Intake and exhaust of a diaphragm vacuum pump are parted by this plate, which closes a chamber sweeping 17 cm³ and must allow 200 mbar absolute with water and ethanol vapour. Heights count from the seat of the diaphragm's 1.8 mm rim, which has a 0.4 mm bead: a 96 mm collar carries the plate at 1.8 mm, with a notch for a 6 mm lug at x 20, y −43, the 52 mm hold-down plate rises to 6.3 mm, and the cover closes at 17.5 mm with a central M5 screw. A 9.9 mm inlet stub with an O-ring enters 8.8 mm deep at height 10.5 from −x, a G1/8 outlet pipe with a 10.8 mm O-ring collar at height 9.5 from +x, and two 12×25×1.2 mm rubber flaps lie under keepers with M3 screws, each beside a 10 mm foam wall; 10,000 plates are needed yearly.

Gas left in the chamber limits the vacuum, so the underside follows the diaphragm at the top of its stroke. A 53.8 mm recess at height 6.8 mm leaves 0.5 mm over the hold-down plate. One more millimetre would add π/4 × 53.8² = 2.3 cm³ of dead space.

Die-cast A380 forms both gas rooms, the bar between them and the valve pad in one shot. Sealing faces, ceiling and flap seats are then milled. The rim lands on the collar's ledge, so the diaphragm's bead is squeezed by 0.4/2.2 = 18% however hard the screws are tightened.

The intake flap hangs in a pocket on the chamber side. The exhaust flap lies on top, so only its 5 mm port adds dead space. Its seat is a channel open at both ends, from which condensate drains. All screw holes are blind, because a through hole would leak between room and chamber. The lug fits one way only.

The part in CadQuery (millimetres):

```python
"""Valve plate."""

import math

import cadquery as cq

STOCK = 0.4  # left on cast faces that are machined
COLLAR_Z = 167.5
SEAT_Z = 150
WELL_R = 48
CHAMBER_R = 42
PLATE_LUG = (20, -43)
PLATE_LUG_D = 6
PORT_Z, OUTLET_Z = 160.5, 159.5
G18 = 9.728
PLATE_R, PLATE_H, ROOM_R, BAR_W, CENTRE_BOSS_R, PORT_BOSS_R = WELL_R - 0.2, COLLAR_Z - SEAT_Z, 43, 5, 8.3, 39
CEILING_R, CEILING_H, FLOOR_H, PAD_H, PAD_W = 26.9, 6.8, 8.5, 14.5, 32
INLET_BORE, INLET_BORE_L, OUTLET_BORE, OUTLET_BORE_L, PORT_LEAD = 10, 10.5, 11, 3.7, 0.8
VALVE_X, VALVE_SCREW_Y, VALVE_PORT_Y, VALVE_PORT_D = 15.5, -6.5, 7, 5
INTAKE_SEAT_H, EXHAUST_SEAT_H, SCREW_BOSS_D, SCREW_BOSS_H = 10.4, 13.3, 7, 17.2
POCKET, CHANNEL, POCKET_R = (13.2, 26), (13.2, 42), 4.2  # the exhaust seat is open at both ends and drains
FILTER_X = 26
POST_D = 4
POST_Y = 26
THROW = 3
DIAPHRAGM_T = 1.8
FLEX_RUN = 2.5


def turned(*points):
    """A body of revolution about z through (r, z) points; a third number rounds that corner."""
    outline = [p[:2] for p in points]
    section = cq.Sketch().polygon([*outline, outline[0]])
    for r, z, radius in (p for p in points if len(p) == 3):
        section = section.reset().vertices(cq.selectors.NearestToPointSelector((r, z, 0))).fillet(radius)
    return cq.Workplane("XZ").placeSketch(section.reset()).revolve(360, (0, 0, 0), (0, 1, 0))


def cored(z, spots, d, depth, draft):
    """Tapered core pins, d across at height z."""
    length = abs(depth)
    pin = cq.Solid.makeCone(
        d / 2,
        d / 2 - length * math.tan(math.radians(draft)),
        length,
        cq.Vector(0, 0, 0),
        cq.Vector(0, 0, math.copysign(1, depth)),
    )
    return cq.Workplane("XY", origin=(0, 0, z)).pushPoints(spots).eachpoint(lambda loc: pin.moved(loc))


def drilled(d, depth, thread=0, tapped=0):
    """A drilled hole down from z = 0, with its point, and its thread at the major diameter."""
    mouth = [(thread / 2, 0), (thread / 2, -tapped), (d / 2, -tapped)] if thread else [(d / 2, 0)]
    return turned((0, 0), *mouth, (d / 2, -depth), (0, -depth - 0.3 * d))


def bored(d, depth, lead):
    """A seat down from z = 0, with its lead-in."""
    return turned((0, 0), (d / 2 + lead, 0), (d / 2, -lead), (d / 2, -depth), (0, -depth))


M3_VALVE = (2.5, 4.8, 3, 4)
M5_CENTRE = (4.2, 8.1, 5, 6.9)
G18_OUTLET = (8.8, 12.4, G18, 11)
VALVE_SEATS = [
    cq.Location((-VALVE_X, 0, INTAKE_SEAT_H), (0, 180, 0)),
    cq.Location((VALVE_X, 0, EXHAUST_SEAT_H)),
]
INLET_PORT, OUTLET_PORT = (
    cq.Location((side * PLATE_R, 0, z - SEAT_Z), (0, 90 * side, 0)) for side, z in ((-1, PORT_Z), (1, OUTLET_Z))
)


def room_outline(z, inset=0.0):
    """Outline of the exhaust room at height z, its walls moved in by inset."""
    round_r = 1.5
    bar, port_x, port_y = BAR_W / 2 + inset, PORT_BOSS_R - inset, 7.5 + inset
    wall_r, boss_r = ROOM_R - inset, CENTRE_BOSS_R + inset

    # centres of the corner rounds
    bar_x = BAR_W / 2 + round_r
    wall_y = math.sqrt((ROOM_R - round_r) ** 2 - bar_x**2)
    boss_y = math.sqrt((CENTRE_BOSS_R + round_r) ** 2 - bar_x**2)
    end_y = 7.5 + round_r
    end_x = math.sqrt((ROOM_R - round_r) ** 2 - end_y**2)
    notch_x, notch_y = PORT_BOSS_R + round_r, 7.5 - round_r

    def on_circle(x, y, r):
        scale = r / math.hypot(x, y)
        return (x * scale, y * scale)

    return (
        cq.Workplane("XY", origin=(0, 0, z))
        .moveTo(bar, boss_y)
        .lineTo(bar, wall_y)
        .tangentArcPoint(on_circle(bar_x, wall_y, wall_r), relative=False)
        .tangentArcPoint(on_circle(end_x, end_y, wall_r), relative=False)
        .tangentArcPoint((end_x, port_y), relative=False)
        .lineTo(notch_x, port_y)
        .tangentArcPoint((port_x, notch_y), relative=False)
        .lineTo(port_x, -notch_y)
        .tangentArcPoint((notch_x, -port_y), relative=False)
        .lineTo(end_x, -port_y)
        .tangentArcPoint(on_circle(end_x, -end_y, wall_r), relative=False)
        .tangentArcPoint(on_circle(bar_x, -wall_y, wall_r), relative=False)
        .tangentArcPoint((bar, -wall_y), relative=False)
        .lineTo(bar, -boss_y)
        .tangentArcPoint(on_circle(bar_x, -boss_y, boss_r), relative=False)
        .tangentArcPoint(on_circle(bar_x, boss_y, boss_r), relative=False)
        .tangentArcPoint((bar, boss_y), relative=False)
        .close()
        .val()
    )


def gas_rooms(top):
    """Intake (-x) and exhaust (+x) rooms, either side of the bar."""
    inset = (top - FLOOR_H) * math.tan(math.radians(2))
    room = cq.Solid.makeLoft([room_outline(top), room_outline(FLOOR_H, inset)], True)
    return cq.Workplane(obj=room).mirror("YZ", union=True)


def valve_pocket(x, size, z, depth):
    return cq.Workplane("XY", origin=(x, 0, z)).rect(*size).extrude(depth).edges("|Z").fillet(POCKET_R)


def valve_plate_casting():
    """Its ceiling follows the hold-down plate and the diaphragm at the top of their stroke."""
    top, bottom, ceiling, land = PLATE_H + STOCK, DIAPHRAGM_T - STOCK, CEILING_H - STOCK, DIAPHRAGM_T + 0.05
    # a pad for both valves
    pad = (
        cq.Workplane("XY", origin=(0, 0, CEILING_H))
        .placeSketch(cq.Sketch().rect(2 * FILTER_X, PAD_W).vertices().fillet(6).reset())
        .extrude(PAD_H - CEILING_H, taper=3)
    )
    # posts back the ends of the foam walls
    posts = [(sx * (FILTER_X - POST_D / 2), sy * POST_Y) for sx in (-1, 1) for sy in (-1, 1)]
    rooms = (
        gas_rooms(top)
        .cut(turned((0, FLOOR_H), (CEILING_R + 1.6, FLOOR_H), (CEILING_R - 0.4, CEILING_H + 2.6), (0, CEILING_H + 2.6)))
        .cut(pad)
        # keeps the intake screw's hole blind
        .cut(cored(PAD_H, [(-VALVE_X, VALVE_SCREW_Y)], SCREW_BOSS_D, SCREW_BOSS_H - PAD_H, 3))
        .cut(cored(PLATE_H - 1, posts, POST_D, CEILING_H + 1 - PLATE_H, -2))
    )
    return (
        turned(
            (0, ceiling),
            (CEILING_R - 0.5, ceiling),
            (CEILING_R + 0.9, DIAPHRAGM_T + THROW - 0.1, 1.5),
            (CHAMBER_R - FLEX_RUN, land, 16),
            (CHAMBER_R - 0.3, land),
            (CHAMBER_R, bottom),
            (PLATE_R, bottom),
            (PLATE_R - 0.3, top),
            (0, top),
        )
        .union(cored(bottom, [PLATE_LUG], PLATE_LUG_D, top - bottom, 1))
        .cut(rooms)
    )


# both faces machined to height
plate = valve_plate_casting().intersect(
    cq.Workplane("XY", origin=(0, 0, DIAPHRAGM_T)).rect(3 * WELL_R, 3 * WELL_R).extrude(PLATE_H - DIAPHRAGM_T)
)
plate = (
    plate.cut(cq.Workplane("XY").circle(CEILING_R).extrude(CEILING_H))
    .cut(valve_pocket(-VALVE_X, POCKET, INTAKE_SEAT_H, -INTAKE_SEAT_H))
    .cut(valve_pocket(VALVE_X, CHANNEL, EXHAUST_SEAT_H, PAD_H - EXHAUST_SEAT_H))
    .cut(
        cq.Workplane("XY")
        .pushPoints([(-VALVE_X, VALVE_PORT_Y), (VALVE_X, VALVE_PORT_Y)])
        .circle(VALVE_PORT_D / 2)
        .extrude(PLATE_H)
    )
)
for seat in VALVE_SEATS:
    plate = plate.cut(drilled(*M3_VALVE).val().moved(seat * cq.Location((0, VALVE_SCREW_Y, 0))))
plate = plate.cut(drilled(*M5_CENTRE).translate((0, 0, PLATE_H)))
for port, d, depth in (
    (INLET_PORT, INLET_BORE, INLET_BORE_L),
    (OUTLET_PORT, OUTLET_BORE, OUTLET_BORE_L),
):  # reamed for the O-rings
    plate = plate.cut(drilled(d, depth).val().moved(port)).cut(bored(d, 1, PORT_LEAD).val().moved(port))
plate = plate.cut(drilled(*G18_OUTLET).val().moved(OUTLET_PORT))

result = plate
```
